- Joins two ankle servos along their x = -16 side and carries the foot's front pivot. A separate bracket ties the other side.
- Datum: pitch axis, along x; y forward, z up.
- Pitch servo: y = ±16, z = 11.5 to -38.5. M2 threads in its x = -16 face at y = ±13.5, z = -6.5 and -22.5. That face has the 22 mm horn or the idler, and a spine 18 wide, 1.3 proud, down to z = -26. Where it has the idler, a plug 10 wide sits at y = -5.3, z = -15.5, and its lead comes down past the idler at y = -10.
- Roll servo: x = ±16, rear face y = -54.5, edges bevelled 1 mm, its spine ending at z = -1. M2 threads there at (x ±13.5, z 3.5) and (±8, 9).
- Front pivot on the roll axis: x = 0, z = -27, seat facing forward at y = 19.5, M3 thread.
- The foot's rear arm, 23 wide, y = -18 to -16.5, reaches 29.5 below the roll axis and swings ±30 degrees.
- The ankle's cover lies 0.3 outside the side plate; its screws pass through this part into the pitch servo's threads at z = -6.5.
- Load: 41 N up at the pivot.
- 60 a year.

The three interfaces face left, back and front, so one strip wraps round them: a side plate with a flange at each end. It is laser-cut from 1.52 mm 5052-H32 and folded twice.

The rear flange is a band from z = -0.5 to 11.7, just above the roll servo's spine, with three screws. The side plate is open round the pitch joint and its spine. Its screws at z = -22.5 are countersunk; the holes at z = -6.5 are plain.

The front flange puts the pivot's seat at y = 19.5, with a clinched M3 nut. It is trimmed on a slant, 29.5 mm deep near the plate and 9 mm at its free end. The load lies in the plane of the sheet: 41 N x 16 mm over 1.52 x 29.5² / 6 is 3 MPa.

At the bottom the side plate ends at y = -14, and its edge then climbs backward. A straight lower edge would stand in the way of the foot's rear arm at full roll.

The part in CadQuery (millimetres):

```python
"""Ankle frame. From the roll servo's back, along the pitch servo, round to the foot's front pivot. The keel ends ahead of the foot yoke's rear arm, which swings past it."""

import math
import cadquery as cq

SHEET = 1.52  # 5052-H32
BEND = SHEET  # inside radius
PLAY = 0.3  # round a printed or laser-cut seat
M2_CLEAR = 2.4
M2_SINK = 4.5
CLINCH_HOLE = 4.2  # self-clinching nuts and standoffs
SERVO_HALF = 16.0
SERVO_TAIL = 38.5
SPINE_HALF = 9.0
SPINE_END = 26.0
HORN_D = 22.0
IDLER_SEAT = 19.5
ROW = 13.5  # flange holes, each side of the middle
STATIONS = (6.5, 14.5, 22.5, 30.5)  # flange holes, from the axis
TAIL_ROW, TAIL_STATION = 8.0, 36.0
SOCKET_X, SOCKET_AT = 5.3, 15.5  # two sockets side by side in the back face
PLUG_LONG = 10.0
FRAME_FACE = SERVO_HALF + SHEET
ANKLE_DROP = 27.0
ANKLE_SERVO = 38.5  # roll servo behind the pitch axis


def spine_way():
    """Room in a frame for a servo's horn, the spine of its case and its plug."""
    wide, narrow = SOCKET_X + PLUG_LONG / 2 + PLAY, SPINE_HALF + PLAY
    r = (HORN_D + 1.2) / 2
    angle = math.acos(wide / r)
    low = -r * math.sin(angle)
    mid_y, mid_z = r * math.cos(angle / 2), -r * math.sin(angle / 2)
    return (
        cq.Workplane("YZ", origin=(-FRAME_FACE, 0, 0))
        .moveTo(-r, 20)
        .lineTo(-r, 0)
        .threePointArc((-mid_y, mid_z), (-wide, low))
        .lineTo(-wide, -(SOCKET_AT + 3))
        .lineTo(-narrow, -(SOCKET_AT + 5))
        .lineTo(-narrow, -(SPINE_END + PLAY))
        .lineTo(narrow, -(SPINE_END + PLAY))
        .lineTo(narrow, -(SOCKET_AT + 5))
        .lineTo(wide, -(SOCKET_AT + 3))
        .lineTo(wide, low)
        .threePointArc((mid_y, mid_z), (r, 0))
        .lineTo(r, 20)
        .close()
        .extrude(SHEET)
        .edges("|X")
        .edges("<Z")
        .fillet(1)
    )


ANKLE_BAND = (SPINE_END + 0.5 - ANKLE_DROP, SERVO_TAIL + 0.2 - ANKLE_DROP)  # flanges over the roll servo's tail
ANKLE_TIES = [(y, -STATIONS[2]) for y in (-ROW, ROW)]
ANKLE_SCREWS = [(y, -STATIONS[0]) for y in (-ROW, ROW)]
ANKLE_KEEL = -ANKLE_DROP - 5
BAND_HOLES = [(ROW, STATIONS[3] - ANKLE_DROP), (-TAIL_ROW, TAIL_STATION - ANKLE_DROP), (TAIL_ROW, TAIL_STATION - ANKLE_DROP)]

back, front, nose = -ANKLE_SERVO - SERVO_HALF, IDLER_SEAT - SHEET, SERVO_HALF + 0.2
height = ANKLE_BAND[1] - ANKLE_KEEL

# The sheet U: web across x, legs at the back and the front
inside = (
    cq.Workplane("XY", origin=(-SERVO_HALF, back, ANKLE_KEEL))
    .box(nose + SERVO_HALF, front - back, height, centered=False)
    .edges("|Z and <X")
    .fillet(BEND)
)
frame = (
    cq.Workplane("XY", origin=(-FRAME_FACE, back - SHEET, ANKLE_KEEL))
    .box(nose + FRAME_FACE, front - back + 2 * SHEET, height, centered=False)
    .edges("|Z and <X")
    .fillet(BEND + SHEET)
    .cut(inside)
)

# Outline seen from the side
side = (
    cq.Workplane("YZ", origin=(-FRAME_FACE, 0, 0))
    .polyline([
        (IDLER_SEAT, ANKLE_KEEL), (IDLER_SEAT, -2.5), (-SPINE_HALF, -2.5),
        (-SPINE_HALF, ANKLE_BAND[1]), (back - SHEET, ANKLE_BAND[1]),
        (back - SHEET, ANKLE_BAND[0]), (back + 7, ANKLE_BAND[0]), (-14, ANKLE_KEEL),
    ])
    .close()
    .extrude(nose + FRAME_FACE)
    .edges("|X")
    .edges(cq.selectors.BoxSelector((-100, -50, -40), (100, -10, 0)))
    .fillet(3)
)
frame = frame.intersect(side).cut(spine_way())

# Front leg, trimmed to the pivot
trim = (
    cq.Workplane("XZ", origin=(0, IDLER_SEAT, 0))
    .polyline([
        (6, ANKLE_KEEL), (nose, ANKLE_KEEL), (nose, 0),
        (BEND - SERVO_HALF + 2, 0), (BEND - SERVO_HALF + 2, -2.5), (6, ANKLE_KEEL + 9),
    ])
    .close()
    .extrude(SHEET)
)
frame = frame.cut(trim)

# Holes in the legs
frame = (
    frame.copyWorkplane(cq.Workplane("XZ", origin=(0, front, 0)))
    .pushPoints([(0, -ANKLE_DROP)])
    .hole(CLINCH_HOLE)
    .copyWorkplane(cq.Workplane("XZ", origin=(0, back - SHEET, 0)))
    .pushPoints(BAND_HOLES)
    .hole(M2_CLEAR)
)

# Holes in the web, from its outside
web = cq.Workplane(cq.Plane(origin=(-FRAME_FACE, 0, 0), xDir=(0, -1, 0), normal=(-1, 0, 0)))
frame = (
    frame.copyWorkplane(web)
    .pushPoints([(-27, -5)][:0] + [(27, -5)])
    .hole(12)
    .copyWorkplane(web)
    .pushPoints(ANKLE_SCREWS)
    .hole(M2_CLEAR)
    .copyWorkplane(web)
    .pushPoints(ANKLE_TIES)
    .cskHole(M2_CLEAR, M2_SINK, 90)
)

result = frame
```
